A robot's base joint has a hollow reducer, driven from a motor beside it. This gear brings the motor's turn to the reducer's input. Datum: the input's end face, positive away from the reducer.

- Input: Ø58 outside, standing 10 mm out of the reducer's case, with six M4 threads on a 51 mm circle in its end face.
- Driving pinion: 21 teeth, module 1.5, 20° pressure angle, axis 67.5 mm away, teeth from −0.5 to 14.5 mm.
- A fixed tube of Ø40 passes through the middle.
- The chamber's roof is at 24 mm.
- Torque on this gear: 7 N m rated, 18 N m peak, at up to 1220 rpm, in both directions.
- Half immersed in gear oil.
- 400 a year.

Centre distance and pinion fix the teeth: 2 × 67.5 / 1.5 − 21 = 69. At peak the tooth force is 18 / 0.0518 = 350 N, which a 14 mm face carries easily. The pinion overlaps it by 0.5 mm at each end.

The wheel is turned from 16MnCr5, hobbed and case-hardened, because it reverses at every stroke for years. Hardening distorts the bore, so that is ground afterwards.

A short collar, Ø68 and 4 mm deep, fits over the input's Ø58 and centres the gear there; the end face sets it square. The through bore is 42 mm, 1 mm clear of the fixed tube all round. Six M4 screws hold the gear, with their heads sunk 4.5 mm so that nothing stands out of the face to churn the oil. The Ø7.5 recesses for the heads leave a wall of only 0.75 mm to the bore, and 0.25 mm at its chamfered rim. Carburised from both sides, that wall would harden right through and could chip into the oil, so the 42 mm bore, the recesses and the end face between them are covered with stop-off paste before carburising. The wall then stays tough, and the teeth still get their full case. After hardening the paste is washed off, so that none gets into the oil.

CAD program (CadQuery, mm):

```python
"""A1 centre gear."""

import math
import cadquery as cq

LEAD = 0.5  # lead-in chamfers
CLEAR = 4.5
HEAD = 7  # ISO 4762
INLET = 58  # diameter of the reducer's input

A1_MODULE = 1.5
A1_TEETH = 69
BACKLASH = 0.06
WIDTH = 14


def polar(radius, angle):
    return radius * math.cos(math.radians(angle)), radius * math.sin(math.radians(angle))


def tip(module, teeth):
    return module * (teeth + 2)


def half_tooth(module, teeth, radius, backlash):
    """Half the angle of an involute tooth at that radius, in radians."""
    base, involute = module * teeth / 2 * math.cos(math.radians(20)), lambda a: math.tan(a) - a
    return (math.pi / 2 - backlash / module) / teeth + involute(math.radians(20)) - involute(math.acos(min(base / radius, 1)))


CENTRE_GEAR_PCD = 51

# Before carburising, stop-off paste covers the 42 bore, the heads' recesses and the end face between them: the wall there is only 0.75 thick, and must not harden through
rim = (
    cq.Workplane("XY")
    .circle(tip(A1_MODULE, A1_TEETH) / 2)
    .circle(42 / 2)
    .extrude(WIDTH)
    .edges("%CIRCLE")
    .chamfer(LEAD)
)
collar = (
    cq.Workplane("XY", origin=(0, 0, -4))
    .circle(68 / 2)
    .circle(INLET / 2)
    .extrude(4)
    .faces("<Z")
    .edges()
    .chamfer(LEAD)
)

pitch_r = A1_MODULE * A1_TEETH / 2
root, top = pitch_r - 1.25 * A1_MODULE, pitch_r + 1.2 * A1_MODULE
flank = [
    polar(r, 180 / A1_TEETH - math.degrees(half_tooth(A1_MODULE, A1_TEETH, r, BACKLASH)))
    for r in (root, (root + top) / 2, top)
]
other = [(x, -y) for x, y in flank]
gap = (
    cq.Workplane("XY")
    .moveTo(*flank[0])
    .threePointArc(flank[1], flank[2])
    .lineTo(*other[2])
    .threePointArc(other[1], other[0])
    .close()
    .extrude(WIDTH)
)
gaps = cq.Workplane("XY").polarArray(0, 180 / A1_TEETH, 360, A1_TEETH).eachpoint(gap.val())

result = (
    rim.union(collar)
    .cut(gaps)
    .faces(">Z")
    .workplane(origin=(0, 0, 0))
    .polarArray(CENTRE_GEAR_PCD / 2, 0, 360, 6)
    .cboreHole(CLEAR, HEAD + 0.5, 4.5)
)
```
